This plate closes a plasma etch chamber; 200 a year. Datum: chamber centre, rim plane. Axis u lies between x and -y, v between x and y.

Rim: flat, bare, bore 248 mm; takes vacuum seal and RF return. Dowels 8 mm, 12 proud, x ±165, y -50. Gas port 4.6 mm, u -6, v -186; gas runs to the centre under a plain flush cover, 63.5 x 237 x 5, v -217 to 20, M4 at u -30/18, v 12/-45/-102/-159/-209.5.

Below: 240 mm gas plate in a 246 mm ring, seated at height 2, eight M6 x 0.75 inserts, 224 mm circle from 22.5°. Above: clamps, M4 at u ±137/±179, v ±26; fittings, M4 at x ±96, y -167 and 0, -130; 5 mm post at 103, -171.

Clear keepers 75 wide from u ±195 and a block 160 wide to y -145. Air load 5.3 kN, sag under 0.2 mm, etch gas, 90 °C.

The plate is vacuum wall and gas manifold in one, so every threaded hole is blind. The insert holes start 2 mm up and run 12.2 mm deep; 20 mm of thickness leaves 5.8 mm above them. Even a 13 mm disc, as thin as the floor under the cover beside the gas channel, would sag only about 0.12 mm; the channel's own floor, 10 mm thick in a strip 20 mm wide, adds about 0.02 mm.

Aluminium 6061-T6 is light and conducts heat and current; 20 µm of electroless nickel guards it from the gas. The top is milled and the underside turned, which gives the main seal's face a continuous circular lay.

The cover is plain, so channel and seal groove are cut here: 20 × 3 mm for the gas, and 3.6 × 2 mm round it for a 2.62 mm cord. Underneath, two dovetails keep O-ring and RF gasket in place when the lid is lifted. The inlet's ring snaps over an undercut boss.

One dowel gets an 8.2 mm hole and the other an 11 mm slot, for heat growth. Notches of 82 and 172 mm clear keepers and block.

CAD program (build123d, mm):

```python
"""Lid plate."""

from math import radians, tan
from build123d import *

SCREW = 4
SCREW_CORE = 3.3
SHORT_THREAD, LONG_THREAD, CORE_EXTRA = 9.5, 11, 1.2  # the tap's tip goes 3.5 pitches past the screw's
INSERT_D = 6
INSERT_CORE = 5.3
PIN_TIGHT = 4.97
LID_W, LID_DIAGONAL, LID_T, LID_R = 380, 434, 20, 6
NOTCH_W, NOTCH_DEPTH, NOTCH_R = 172, 50, 7
KEEPER_U, KEEPER_W = 190, 82  # notches for the chamber's keepers
TOP_HOLES = [(-96, -167), (0, -130), (96, -167)]  # tapped for fittings of the chamber
POST = (103, -171)
POST_HOLE = 11.5
DOWEL_X, DOWEL_Y, DOWEL_HOLE, DOWEL_SLOT, DOWEL_DEPTH, DOWEL_LEAD = 165, -50, 8.2, 11, 15, 1
DIAGONAL = Rot(0, 0, -45)
SIDES = [DIAGONAL, DIAGONAL * Rot(0, 0, 180)]
COVER_W, COVER_T, COVER_R, COVER_PLAY = 63.5, 5, 3.5, 0.2
COVER_U, COVER_END, COVER_ROW = -6, 20, 24
COVER_SCREWS = [(COVER_U + u, v) for v in (-102, -45, -159, 12, -209.5) for u in (-COVER_ROW, COVER_ROW)]
CHANNEL_W, CHANNEL_DEPTH, CHANNEL_L = 20, 3, 186
INLET_D, OUTLET_D = 4.6, 6  # the inlet has the bore of a 1/4 inch gas line
INLET = (COVER_U, -CHANNEL_L)
GROOVE_W = 3.6
GROOVE_DEPTH = 2
COVER_SEAL_W = 30  # AS568-162, laid as a racetrack
INLET_BOSS_D, INLET_GROOVE_W, INLET_UNDERCUT = 11.6, 6.5, 60  # a half dovetail, wide enough for its cutter
INLET_ROOT_D = INLET_BOSS_D - 2 * GROOVE_DEPTH / tan(radians(INLET_UNDERCUT))
MAIN_SEAL_D = 257.1
MAIN_MOUTH = 2.95
MAIN_DEPTH = 2.8
GASKET_D, GASKET_MOUTH = 271, 2.2  # a metal spiral returns the RF current to the chamber's rim
DOVETAIL_ANGLE, LIP_R, FOOT_R = 66, 0.25, 0.4
MAIN_GROOVE, GASKET_GROOVE = (MAIN_SEAL_D, MAIN_MOUTH, MAIN_DEPTH), (GASKET_D, GASKET_MOUTH, GROOVE_DEPTH)
VENT_D = 6  # notches in the main groove's inner lip vent it and let a pick in
VENTS = PolarLocations((MAIN_SEAL_D - VENT_D) / 2, 2).locations
RECESS_D, RECESS_DEPTH = 247, 2
BOLT_CIRCLE = 224
BOLTS = 8
BOLT_START = 22.5
PLATE_BOLTS = PolarLocations(BOLT_CIRCLE / 2, BOLTS, BOLT_START).locations
PIVOT_U = 159.5
RISER_X = -1.5
RISER_SCREWS = [(RISER_X + x, y) for y in (-26, 26) for x in (-21, 21)]
OVER = Rot(180, 0, 0)
COVER_TAPS = [DIAGONAL * Pos(u, v, LID_T - COVER_T) for u, v in COVER_SCREWS]
PLATE_TAPS = [at * Pos(0, 0, RECESS_DEPTH) * OVER for at in PLATE_BOLTS]
TOP_TAPS = [end * Pos(PIVOT_U + x, y, LID_T) for end in SIDES for x, y in RISER_SCREWS] + [Pos(*at, LID_T) for at in TOP_HOLES]
UP, DOWN = (Align.CENTER, Align.CENTER, Align.MIN), (Align.CENTER, Align.CENTER, Align.MAX)


def outline(*corners):
    """A polygon from corners (x, y) or (x, y, radius)."""
    with BuildSketch() as shape:
        Polygon(*[corner[:2] for corner in corners], align=None)
        for x, y, radius in (corner for corner in corners if len(corner) == 3):
            fillet(shape.vertices().sort_by_distance((x, y, 0))[0], radius)
    return shape.sketch


def racetrack(width):
    """An oval round the gas channel, in u and v."""
    with BuildSketch() as shape:
        with Locations((COVER_U, -CHANNEL_L / 2)):
            SlotCenterToCenter(CHANNEL_L, width, rotation=90)
    return shape.sketch


def tapped_hole(depth, thread=SCREW, core=SCREW_CORE):
    """The room of a blind tapped hole below z = 0."""
    with BuildPart() as hole:
        Cylinder(thread / 2, depth, align=DOWN)
        Cylinder(core / 2, depth + CORE_EXTRA, align=DOWN)
    return hole.part


def lid_outline():
    with BuildSketch() as shape:
        Rectangle(LID_W, LID_W)
        Rectangle(LID_DIAGONAL, LID_DIAGONAL, rotation=45, mode=Mode.INTERSECT)
        with Locations((0, -LID_W / 2)):
            RectangleRounded(NOTCH_W, 2 * NOTCH_DEPTH, NOTCH_R, mode=Mode.SUBTRACT)
        with Locations(*SIDES), Locations((KEEPER_U + KEEPER_W / 2, 0)):
            RectangleRounded(KEEPER_W, KEEPER_W, NOTCH_R, mode=Mode.SUBTRACT)
        arc_ends = shape.edges().filter_by(GeomType.CIRCLE).vertices()
        fillet([corner for corner in shape.vertices() if corner not in arc_ends], LID_R)
    return shape.sketch


def cover_outline(play=0, overrun=0):
    left, right = COVER_U - COVER_W / 2 - play, COVER_U + COVER_W / 2 + play
    rim, end = -LID_DIAGONAL / 2 - overrun, COVER_END + play
    return outline((left, rim), (right, rim), (right, end, COVER_R), (left, end, COVER_R))


def dovetail(mean_d, width, depth):
    """Section of a groove that keeps its ring when the lid is lifted, as radius and height."""
    mean, mouth = mean_d / 2, width / 2
    floor = mouth + depth / tan(radians(DOVETAIL_ANGLE))
    half = [(floor, -1), (floor, 0), (mouth, 0, LIP_R), (floor, depth, FOOT_R)]
    return outline(*[(mean + r, *rest) for r, *rest in half], *[(mean - r, *rest) for r, *rest in reversed(half)])


def dowel_seats():
    with BuildSketch() as shape:
        with Locations((-DOWEL_X, DOWEL_Y)):
            Circle(DOWEL_HOLE / 2)
        with Locations((DOWEL_X, DOWEL_Y)):
            SlotOverall(DOWEL_SLOT, DOWEL_HOLE)
    return shape.sketch


with BuildPart() as lid:
    extrude(lid_outline(), LID_T)
    top, seat = DIAGONAL * Pos(0, 0, LID_T), DIAGONAL * Pos(0, 0, LID_T - COVER_T)
    with BuildSketch(top):
        add(cover_outline(COVER_PLAY, overrun=1))
    extrude(amount=-COVER_T, mode=Mode.SUBTRACT)
    with BuildSketch(seat):  # gas channel
        add(racetrack(CHANNEL_W))
    extrude(amount=-CHANNEL_DEPTH, mode=Mode.SUBTRACT)
    with BuildSketch(seat):  # groove of the cover seal
        add(racetrack(COVER_SEAL_W + GROOVE_W))
        add(racetrack(COVER_SEAL_W - GROOVE_W), mode=Mode.SUBTRACT)
    extrude(amount=-GROOVE_DEPTH, mode=Mode.SUBTRACT)
    with Locations(DIAGONAL * Pos(*INLET)):  # gas inlet with its face seal
        Cylinder(INLET_BOSS_D / 2 + INLET_GROOVE_W, GROOVE_DEPTH, align=UP, mode=Mode.SUBTRACT)
        Cone(INLET_BOSS_D / 2, INLET_ROOT_D / 2, GROOVE_DEPTH, align=UP)
        Hole(INLET_D / 2)
    Hole(OUTLET_D / 2)
    Cylinder(RECESS_D / 2, RECESS_DEPTH, align=UP, mode=Mode.SUBTRACT)  # takes gas plate and shield ring
    for groove in (MAIN_GROOVE, GASKET_GROOVE):
        with BuildSketch(Plane.XZ):
            add(dovetail(*groove))
        revolve(axis=Axis.Z, mode=Mode.SUBTRACT)
    with Locations(*VENTS):
        Cylinder(VENT_D / 2, RECESS_DEPTH, align=UP, mode=Mode.SUBTRACT)
    extrude(dowel_seats(), DOWEL_DEPTH, mode=Mode.SUBTRACT)
    chamfer(lid.edges(Select.LAST).group_by(Axis.Z)[0], DOWEL_LEAD)
    with Locations(*COVER_TAPS):
        add(tapped_hole(SHORT_THREAD), mode=Mode.SUBTRACT)
    with Locations(*PLATE_TAPS):
        add(tapped_hole(LONG_THREAD, INSERT_D, INSERT_CORE), mode=Mode.SUBTRACT)
    with Locations(*TOP_TAPS):
        add(tapped_hole(LONG_THREAD), mode=Mode.SUBTRACT)
    with Locations((*POST, LID_T)):
        Hole(PIN_TIGHT / 2, POST_HOLE)

result = lid.part
```
